On the worktop of a toy kitchen stands a hutch with a microwave and a top shelf. This is its right side. Heights are from the worktop, depths from the hutch's front plane.

- Top shelf: 12 mm board, underside at 360, full depth.
- Microwave floor: 12 mm board, underside at 200, from the front to 98.
- Back: 6 mm sheet, front face at 98, from 142 to 360 high. It should be held without visible fasteners.
- A wooden peg, 18 mm across its foot, stands on the outer face, 55 deep and 233 high. It takes a 90 N pull.
- The owner sets the finished hutch on the worktop and can take it off again. An upright right below blocks access from underneath. The worktop may be drilled 9 mm deep.
- The hutch may be pulled forward with 70 N, 494 above the worktop, shared by two sides.
- The room wall is 114 behind the front plane.
- 20,000 a year.

Since nothing can be reached from below, the joint to the worktop has to close from the side. I use cam locks: two 7 mm bores in the bottom edge, 25 and 80 mm back, drop over bolts in the worktop. Cams in 15 mm pockets on the outer face, 24 mm up, draw the panel down. A 35 N share, 494 mm up, pulls the rear bolt with at most 35 × 494 / 80 = 216 N.

The panel is 12 mm MDF, 110 × 384 mm, routed and painted. The cam pockets are 9.5 mm deep and do not break through. It ends 12 mm above the top shelf, as a lip. The top corners have an 8 mm radius, and all edges but the bottom one are rounded.

The back's edge sits in a groove 6.5 mm wide and 5 mm deep. Shelf and floor each take two countersunk screws from outside. The peg's foot sits in a socket 3 mm deep, with its screw coming from inside the microwave.

The model, in FreeCAD:

```python
"""Right hutch side, lying on its inner face: x runs back from the hutch's front plane, y up from the worktop.

Constants named Y, YS or Z count from the front of the kitchen's base and from the floor; the worktop is at TOP_Z.
"""

import FreeCAD as App
import Part
from FreeCAD import Vector

T, THIN = 12, 6
EDGE_R = 1.5  # on the edges that a child meets
GROOVE_DEEP, PLAY = 5, 0.5
DEPTH, BASE_H = 280, 484
TOP_Z = BASE_H + T
HUTCH_Y, HUTCH_H, SHELF_Z = 170, 384, 856
HUTCH_D = DEPTH - HUTCH_Y
SPLASH_Y, SPLASH_Z = 268, 638
MICRO_Z = 696
MICRO_D = SPLASH_Y - HUTCH_Y
SIDE_PEG_Z = 729
PEG_D = 18
PEG_SEAT = 3  # depth of the socket that its foot is glued in
KINDS = {  # diameter, length, clearance hole, countersink, pilot hole
    "Panel screw": (4, 35, 4.5, 8, 2.8),
    "Handle screw": (3.5, 25, 4, 7, 2.5),
    "Cam": (5, 30, 3.5, 0, 7),  # its bolt is screwed into a 3.5 mm hole in the worktop; the 7 mm bore is in this panel
}
CAM_D = 15
CAM_H = 9.5
CAM_IN = 24
CAM_THREAD = 8
HUTCH_YS, MICRO_YS = (195, 250), (195, 243)
MID = T / 2

UP, DOWN = Vector(0, 0, 1), Vector(0, 0, -1)


def screw_hole(clear, sink, pos, direction):
    """Clearance hole through the panel, with a 90 degree countersink at pos."""
    shank = Part.makeCylinder(clear / 2, T, pos, direction)
    head = Part.makeCone(sink / 2, 0, sink / 2, pos, direction)
    return shank.fuse(head)


side = Part.makeBox(HUTCH_D, HUTCH_H, T)
corners = [
    e for e in side.Edges
    if abs(e.CenterOfMass.z - MID) < 0.01 and e.CenterOfMass.y > HUTCH_H - 0.01
]
side = side.makeFillet(8, corners)
rims = [
    e for e in side.Edges
    if abs(e.CenterOfMass.z - MID) > 1 and e.CenterOfMass.y > 0.01
]
side = side.makeFillet(EDGE_R, rims)

# groove for the hutch back
groove_l = SHELF_Z - SPLASH_Z
groove_x, groove_y = MICRO_D + THIN / 2, (SPLASH_Z + SHELF_Z) / 2 - TOP_Z
groove_r = (THIN + PLAY) / 2
x1, x2 = groove_x - groove_r, groove_x + groove_r
y1, y2 = groove_y - groove_l / 2, groove_y + groove_l / 2
outline = Part.Wire([
    Part.LineSegment(Vector(x2, y1, 0), Vector(x2, y2, 0)).toShape(),
    Part.Arc(Vector(x2, y2, 0), Vector(groove_x, y2 + groove_r, 0), Vector(x1, y2, 0)).toShape(),
    Part.LineSegment(Vector(x1, y2, 0), Vector(x1, y1, 0)).toShape(),
    Part.Arc(Vector(x1, y1, 0), Vector(groove_x, y1 - groove_r, 0), Vector(x2, y1, 0)).toShape(),
])
side = side.cut(Part.Face(outline).extrude(Vector(0, 0, GROOVE_DEEP)))

# cams and their bolts, from the worktop
_, length, _, _, pilot = KINDS["Cam"]
for y in HUTCH_YS:
    x = y - HUTCH_Y
    side = side.cut(Part.makeCylinder(pilot / 2, length - CAM_THREAD + 2, Vector(x, 0, MID), Vector(0, 1, 0)))
    side = side.cut(Part.makeCylinder(CAM_D / 2, CAM_H, Vector(x, CAM_IN, T), DOWN))

# screws into the top shelf and the microwave floor
_, _, clear, sink, _ = KINDS["Panel screw"]
screws = [(y - HUTCH_Y, SHELF_Z + MID - TOP_Z) for y in HUTCH_YS]
screws += [(y - HUTCH_Y, MICRO_Z + MID - TOP_Z) for y in MICRO_YS]
for x, y in screws:
    side = side.cut(screw_hole(clear, sink, Vector(x, y, T), DOWN))

# peg: its screw from the inner face, its socket in the outer one
_, _, clear, sink, _ = KINDS["Handle screw"]
peg_x, peg_y = HUTCH_D / 2, SIDE_PEG_Z - TOP_Z
side = side.cut(screw_hole(clear, sink, Vector(peg_x, peg_y, 0), UP))
side = side.cut(Part.makeCylinder(PEG_D / 2, PEG_SEAT, Vector(peg_x, peg_y, T), DOWN))

result = side.removeSplitter()
Part.show(result)
```
